A housing is wanted for the gears that turn a ring round a woodworking spindle's nose, keeping grease in and fine dust out; depths count down from its cover, which has a 189.88 mm spigot, 6 long, seven M5 screws on radius 99.5 and two 181 mm from the axis, 98 apart. Inside turn a gear 188 mm across, from 14 to 30 deep, and 133 mm from its axis a pinion 86 across whose screw head reaches 42 deep, while a 130 mm ring leaves through the bottom to 75 deep and needs a 130 x 145 x 7 seal. An M8 x 1 sensor looks up on radius 84 with its face 36 deep, and the machine's hood takes two M5 screws 80 apart, 16 deep, on the pinion's end; keep within 240 mm wide and 225 from the axis, at 300 a year with no tool over 20,000 euros.

A drum with an arm, hollow and open at the top, suits a sand casting with one core. It needs only a pattern and a core box, which suits 300 a year. A356 keeps it light.

The drum's room is turned to 190, which clears the gear by 1 mm and takes the cover's spigot in the same bore. Walls are about 10 mm, so the drum is 210 wide and the arm ends 193.5 from the axis. The floor lies 44 deep, 2 mm under the pinion's screw head, and is 6.5 thick, or 5 where it is milled toward the arm.

Below, a skirt with a 131 bore surrounds the ring with 0.5 mm of gap, so chips meet that before the seal in its 145 seat. Room, seal seat and skirt are turned in one holding.

The sensor's thread has a 16 mm spot face for its nut. Grease goes in through a plugged M6 hole in the wall. Draft is 1 degree on the drum and 2 on the skirt.

The model, in CadQuery:

```python
"""Case. Heights count up from the spindle's nose face: the cover's joint, where the brief's depths begin, is at z = 76."""

import cadquery as cq
from math import cos, hypot, radians, sin, sqrt

UP, DOWN = (0, 0, 1), (0, 0, -1)
COARSE = {2: 0.4, 3: 0.5, 4: 0.7, 5: 0.8, 6: 1, 8: 1.25, 10: 1.5}


class Holes:
    """Like holes: their mouths and their way in. With a pitch they are tapped; sink is a counterbore (d, depth)."""

    def __init__(self, what, at, way, d, depth, pitch=0, sink=(), through=False):
        self.what = what
        self.at = at
        self.way = way
        self.d = d
        self.depth = depth
        self.pitch = pitch
        self.sink = sink
        self.through = through


def steps(z, *lengths):
    """The outline of stepped diameters from height z, each given as (diameter, up to z)."""
    points = []
    for d, top in lengths:
        points += [(d, z), (d, top)]
        z = top
    return points


def polar(r, angle, z=0):
    return (r * cos(radians(angle)), r * sin(radians(angle)), z)


def circle_of(r, angles, z):
    return [polar(r, a, z) for a in angles]


def lifted(places, z):
    return [(p[0], p[1], z) for p in places]


def tapped(what, at, way, d, depth, **more):
    return Holes(what, at, way, d, depth, COARSE[d], **more)


DRAFT, CAST_R = 2, 2.5
FLANGE_Z = 80
MODULE = 2
GEAR_TEETH = 92
PINION_TEETH = 41
SERVO_X = -MODULE * (GEAR_TEETH + PINION_TEETH) / 2
DRUM_D, CASE_Z, CASE_TOP, ARM_X, ARM_W, ARM_R = 210, 25.5, 76, -193.5, 118, 9
RING_Z, SKIRT_D, SKIRT_BORE, LOBE_D, LOBE_W = 1, 150, 131, 172, 50
ROOM_D = 190
ROOM_W = 98
ROOM_Z = 32
DRIVER_D = 130
DUST_SEAL, DUST_SEAL_Z = (DRIVER_D, 145, 7), 25  # shaft seal: shaft, bore, width
HOME_R, SPOT_D, SKIM_X, SKIM = 84, 16, -27, 1.5  # under the drum: reference sensor and plugs, their spot faces, and the milled face toward the arm
PLATE_TOP = 104
PLATE_SCREW_X = (-181, -91)
PLATE_SCREW_Y = 49
COVER_SCREWS = circle_of(99.5, range(-135, 180, 45), FLANGE_Z)
ARM_SCREWS = [(PLATE_SCREW_X[0], s * PLATE_SCREW_Y, PLATE_TOP) for s in (-1, 1)]
DRUM_PLUGS, GREASE_PLUG = circle_of(HOME_R, (225, 315), CASE_Z + SKIM), (0, -DRUM_D / 2, 43)
CASE_BORE = steps(RING_Z, (SKIRT_BORE, DUST_SEAL_Z), (DUST_SEAL[1], ROOM_Z - 1)) + [(DUST_SEAL[1] + 1, ROOM_Z), *steps(ROOM_Z, (ROOM_D, CASE_TOP))]
CASE_HOLES = [
    tapped("cover screws", lifted(COVER_SCREWS + ARM_SCREWS, CASE_TOP), DOWN, 5, 15),
    Holes("reference sensor", [polar(HOME_R, 270, CASE_Z - CAST_R)], UP, 8, ROOM_Z - CASE_Z + CAST_R, 1, (SPOT_D, CAST_R + SKIM), True),
    tapped("floor plugs", lifted(DRUM_PLUGS, CASE_Z - CAST_R), UP, 8, ROOM_Z - CASE_Z + CAST_R, sink=(SPOT_D - 1, CAST_R + SKIM), through=True),
    tapped("grease hole", [GREASE_PLUG], (0, 1, 0), 6, 13, sink=(13, 2.5), through=True),
    tapped("hood screws", [(ARM_X, y, 60) for y in (-40, 40)], (1, 0, 0), 5, 10)]


def drill(part, table):
    """Cuts a table of holes into the part; a blind thread has three pitches of core hole under it."""
    for h in table:
        sizes = [(h.d, h.depth)] + [h.sink] * bool(h.sink)
        if h.pitch and not h.through:
            sizes.append((h.d - h.pitch, h.depth + 3 * h.pitch))
        for p in h.at:
            for d, depth in sizes:
                part = part.cut(cq.Workplane(cq.Plane(origin=p, normal=h.way)).circle(d / 2).extrude(depth))
    return part


def keyhole(z, d, arm_x, arm_w, corner):
    """A drum with its arm toward the pinion, on -x."""
    r, h, root = d / 2, arm_w / 2, 12
    # centre of the root fillet, and where it meets the drum
    cx, cy = -sqrt((r + root) ** 2 - (h + root) ** 2), h + root
    tx, ty = cx * r / (r + root), cy * r / (r + root)
    return (
        cq.Workplane("XY", origin=(0, 0, z))
        .moveTo(tx, -ty)
        .threePointArc((r, 0), (tx, ty))
        .tangentArcPoint((cx, h), relative=False)
        .lineTo(arm_x + corner, h)
        .tangentArcPoint((arm_x, h - corner), relative=False)
        .lineTo(arm_x, corner - h)
        .tangentArcPoint((arm_x + corner, -h), relative=False)
        .lineTo(cx, -h)
        .tangentArcPoint((tx, -ty), relative=False)
        .close()
    )


def skirt_outline(z):
    """A ring with a lobe on either side, its corners rounded."""
    r, lobe_r, h, corner = SKIRT_D / 2, LOBE_D / 2, LOBE_W / 2, 5
    # fillets at the lobe's tip: centre, and where they meet the lobe's arc
    ax, ay = sqrt((lobe_r - corner) ** 2 - (h - corner) ** 2), h - corner
    lx, ly = ax * lobe_r / (lobe_r - corner), ay * lobe_r / (lobe_r - corner)
    # fillets at the lobe's root: centre, and where they meet the ring
    bx, by = sqrt((r + corner) ** 2 - (h + corner) ** 2), h + corner
    kx, ky = bx * r / (r + corner), by * r / (r + corner)
    return (
        cq.Workplane("XY", origin=(0, 0, z))
        .moveTo(lx, -ly)
        .threePointArc((lobe_r, 0), (lx, ly))
        .tangentArcPoint((ax, h), relative=False)
        .lineTo(bx, h)
        .tangentArcPoint((kx, ky), relative=False)
        .threePointArc((0, r), (-kx, ky))
        .tangentArcPoint((-bx, h), relative=False)
        .lineTo(-ax, h)
        .tangentArcPoint((-lx, ly), relative=False)
        .threePointArc((-lobe_r, 0), (-lx, -ly))
        .tangentArcPoint((-ax, -h), relative=False)
        .lineTo(-bx, -h)
        .tangentArcPoint((-kx, -ky), relative=False)
        .threePointArc((0, -r), (kx, -ky))
        .tangentArcPoint((bx, -h), relative=False)
        .lineTo(ax, -h)
        .tangentArcPoint((lx, -ly), relative=False)
        .close()
    )


def case_shell():
    """The case's outside as it is cast, parted at its top."""
    drum = keyhole(CASE_TOP, DRUM_D, ARM_X, ARM_W, ARM_R).extrude(CASE_Z - CASE_TOP, taper=1)
    skirt = skirt_outline(RING_Z).extrude(CASE_Z - RING_Z, taper=-DRAFT)
    outside = drum.union(skirt)
    underside = outside.faces("|Z").filter(lambda f: abs(f.Center().z - CASE_Z) < 0.01).val()
    return outside.newObject(underside.innerWires()[0].Edges()).fillet(CAST_R)


def case_room():
    """The cored room of the gears."""
    return (
        keyhole(ROOM_Z, ROOM_D - 6, SERVO_X - ROOM_W / 2, ROOM_W - 2, 40)
        .extrude(CASE_TOP - ROOM_Z, taper=-1)
        .faces("<Z")
        .edges()
        .fillet(CAST_R)
    )


def skim_cut():
    """The milled part of the underside; it keeps clear of the skirt's root."""
    keep_r = SKIRT_D / 2 + 4
    ring = cq.Workplane("XY", origin=(0, 0, CASE_Z)).circle(keep_r).extrude(SKIM)
    lobe = (
        cq.Workplane("XY", origin=(-LOBE_D / 4, 0, CASE_Z))
        .rect(LOBE_D / 2 + 9, LOBE_W + 9)
        .extrude(SKIM)
        .edges("|Z")
        .fillet(8)
    )
    return (
        cq.Workplane("XY", origin=(SKIM_X - DRUM_D / 2, 0, CASE_Z))
        .rect(DRUM_D, DRUM_D + 40)
        .extrude(SKIM)
        .cut(ring)
        .cut(lobe)
        .edges("|Z")
        .filter(lambda e: abs(hypot(e.Center().x, e.Center().y) - keep_r) < 0.01)
        .fillet(8)
    )


bore = (
    cq.Workplane("XZ")
    .polyline([(0, RING_Z), *[(d / 2, z) for d, z in CASE_BORE], (0, CASE_TOP)])
    .close()
    .revolve(360, (0, 0, 0), (0, 1, 0))
)

case = case_shell().cut(case_room()).cut(bore).cut(skim_cut())
case = drill(case, CASE_HOLES)

result = case
```
